Behind a low door at the rear of a serving robot sits its lithium battery. The door also carries two charging bars, a main switch and a charging socket. Heights are from the floor, depths from the door's outer face.

The skirt's opening is 260 x 125 mm, centred 108.5 mm up, and may sit 1.5 mm off true. The door seats on the battery's holder, 14 mm deep, at M4 threads 114 mm to each side and 112 and 148 mm up. The battery ends 20 mm deep; two foam pads on it, 74 mm out and 120 mm up, must be squeezed from 1.5 to 1 mm. The bars, 100 mm long, lie 112 and 144 mm up with threads 70 mm apart, and carry 8 A at 29.4 V. The switch snaps into a 23 mm hole in a wall of at most 2.5 mm; the socket needs 12 mm. Warm air must escape. One door a robot, 1,500 robots a year.

With charging current on its face and a battery behind it, the door is moulded in flame-retardant PC-ABS V0.

I locate it on the battery's holder, not on the skirt. Four bosses reach 14 mm back to the holder, and the panel, 256 x 121 mm, leaves a 2 mm gap all round that hides 1.5 mm of scatter. A rim 8 mm deep stiffens it.

The face is 2.5 mm thick, the most that the switch's snap wings accept. Four ribs run back 19 mm. They meet the foam pads 1 mm from the battery and so keep it home without hard contact. Their crests are 1.1 mm thick, which with draft makes 1.5 mm at the root, or 60% of the face. Crests of 1.6 mm would bring the roots to 2.0 mm, or 80%, and show as sink marks outside.

The bars' screws pass 6.3 mm holes, wide enough for brass sleeves, so that the clamping force does not creep away in the plastic. Switch and socket sit below the bars, with seven upright vent slots on each side. Everything draws off the face in one direction, so the mould needs no slides.

The model, in CadQuery:

```python
"""Hatch. Rear service hatch with the charging bars, main switch and jack.

Seen from outside, x runs to the right and y up from the floor; the outer face lies on z = 0 and looks along +z.
"""

import math
import cadquery as cq

SIDES = (-1, 1)
CLEAR = {2: 2.4, 3: 3.4, 4: 4.5, 5: 5.5, 6: 6.6, 8: 9}   # ISO 273 clearance holes


def pairs(*spots):
    """Each (x, ...) with its mirror image across the middle of the robot."""
    return [(side * x, *rest) for x, *rest in spots for side in SIDES]


def grid(w, h, x=0, y=0):
    """The four corners of a w by h hole pattern about (x, y)."""
    return [(x + i * w / 2, y + j * h / 2) for j in SIDES for i in SIDES]


def tan(angle):
    return math.tan(math.radians(angle))


HATCH_W, HATCH_Z0, HATCH_Z1, HATCH_Y, HATCH_DEEP = 256, 48, 169, 262, 8
HATCH_SCREWS_Z = 130
HATCH_SCREWS = grid(228, 36, 0, HATCH_SCREWS_Z)  # (x, height)
CONTACT_ZS = (112, 144)
CONTACT_PITCH = 70
CONTACT_SLEEVE = 6                              # the bars' screws clamp on brass sleeves, not on the plastic
SWITCH_AT, JACK_AT = (-37, 66), (21, 66)        # (x, height) of main switch and jack
BATTERY, BATTERY_Y = (188, 224, 76), 130
BAY_PLAY = 1
HATCH_STAND, BATTERY_STAND = 14, HATCH_Y - BATTERY_Y - BATTERY[1] / 2 - BAY_PLAY


def peg(at, way, length, d, draft=0):
    """A round from at along way, d across at its start and narrowing by draft."""
    return cq.Solid.makeCone(d / 2, d / 2 - length * tan(draft), length, cq.Vector(*at), cq.Vector(*way))


def rib(x, y0, y1, z, high, thick):
    """A drafted upright rib whose crest runs from y0 to y1 at z; its root lies high above."""
    grow = 2 * high * tan(0.7)
    return (
        cq.Workplane("XY", origin=(x, (y0 + y1) / 2, z))
        .rect(thick, y1 - y0)
        .workplane(offset=high)
        .rect(thick + grow, y1 - y0 + grow)
        .loft(ruled=True)
    )


middle, h = (HATCH_Z0 + HATCH_Z1) / 2, HATCH_Z1 - HATCH_Z0


def rim(inset, z):
    return (
        cq.Sketch()
        .rect(HATCH_W - 2 * inset, h - 2 * inset)
        .vertices()
        .fillet(8 - inset)
        .reset()
        .moved(cq.Location((0, middle, z)))
    )


hatch = cq.Workplane("XY").placeSketch(rim(0.3, 0), rim(0, -HATCH_DEEP)).loft(ruled=True)
hatch = hatch.cut(cq.Workplane("XY").placeSketch(rim(2.6, -2.5), rim(2.3, -HATCH_DEEP)).loft(ruled=True))

boss = peg((0, 0, -HATCH_STAND), (0, 0, 1), HATCH_STAND - 2, 8.4, -1)
hatch = hatch.union(cq.Workplane("XY").pushPoints(HATCH_SCREWS).eachpoint(lambda loc: boss.moved(loc), True))

# Four ribs press on the battery's foam pads and keep it home. Their roots are 60% of the face, so that it shows no sink marks.
for x, in pairs((66,), (82,)):
    hatch = hatch.union(rib(x, 100, 156, -BATTERY_STAND, BATTERY_STAND - 2, 1.1))

bore = peg((0, 0, 0), (0, 0, -1), HATCH_STAND, CLEAR[4], -0.7)
hatch = hatch.cut(cq.Workplane("XY").pushPoints(HATCH_SCREWS).eachpoint(lambda loc: bore.moved(loc), True))

openings = (
    cq.Workplane("XY")
    .pushPoints([(side * CONTACT_PITCH / 2, z) for side in SIDES for z in CONTACT_ZS])
    .circle(CONTACT_SLEEVE / 2 + 0.15)
    .pushPoints([SWITCH_AT])
    .circle(23 / 2)
    .pushPoints([JACK_AT])
    .circle(12.2 / 2)
    .pushPoints(pairs(*((x, 72) for x in range(61, 116, 9))))
    .slot2D(28, 3.5, 90)
    .extrude(-3)
)
result = hatch.cut(openings)
```
